The control panel of a driverless truck is a thin plate, 258 × 192 × 2 with corners of 16, which needs a frame to press its rim onto the hood. From the panel's centre, the M5 screws stand at ±112 across and ±79 along. The largest control nearby is a 52 mm switch at (84, -28), and it must stay free for a gloved hand. The hood is flat for about 98 from the centre towards the operator and then rounds away. With the screws out, a finger must be able to lift the frame there. It is seen and touched daily, indoors. Production is 300 a year.

A flat frame does the job, so it is laser-cut from 5052 aluminium sheet, 3 thick. Tumbling takes the sharp edges off before it is coated.

The outside matches the panel, 258 × 192 with corners of 16. A rim of 9 covers the panel's edge and leaves 10 to the large switch. It is too narrow for the screws, which stand 17 in from each edge, so each screw gets a round ear of radius 9 with a hole of 5.5.

On the operator's side a tab of 60 × 20 sticks out 5.5 beyond the rim, to 101.5 from the centre. There the hood already rounds away, and the panel holds the tab 2 above it, so a fingertip finds an edge to lift.

The model, in build123d:

```python
"""Bezel. The panel's frame, with a finger tab in front."""

from build123d import *

PANEL_SIZE = (258, 192)
PANEL_R = 16
BEZEL_W, BEZEL_T, BEZEL_TAB = 9, 3, (60, 20)
PANEL_SCREWS = [(x, y) for x in (-112, 112) for y in (-79, 79)]
CLEARANCE = {3: 3.4, 4: 4.5, 5: 5.5, 6: 6.6, 8: 9, 10: 11, 12: 13.5, 16: 17.5}

width, length = PANEL_SIZE
with BuildPart() as bezel:
    with BuildSketch():
        RectangleRounded(width, length, PANEL_R)
        RectangleRounded(width - 2 * BEZEL_W, length - 2 * BEZEL_W, PANEL_R - BEZEL_W, mode=Mode.SUBTRACT)
        with Locations((0, (BEZEL_W - length) / 2)):
            RectangleRounded(*BEZEL_TAB, 4)
        with Locations(*PANEL_SCREWS):
            Circle(9)
            Circle(CLEARANCE[5] / 2, mode=Mode.SUBTRACT)
    extrude(amount=BEZEL_T)

result = bezel.part
```
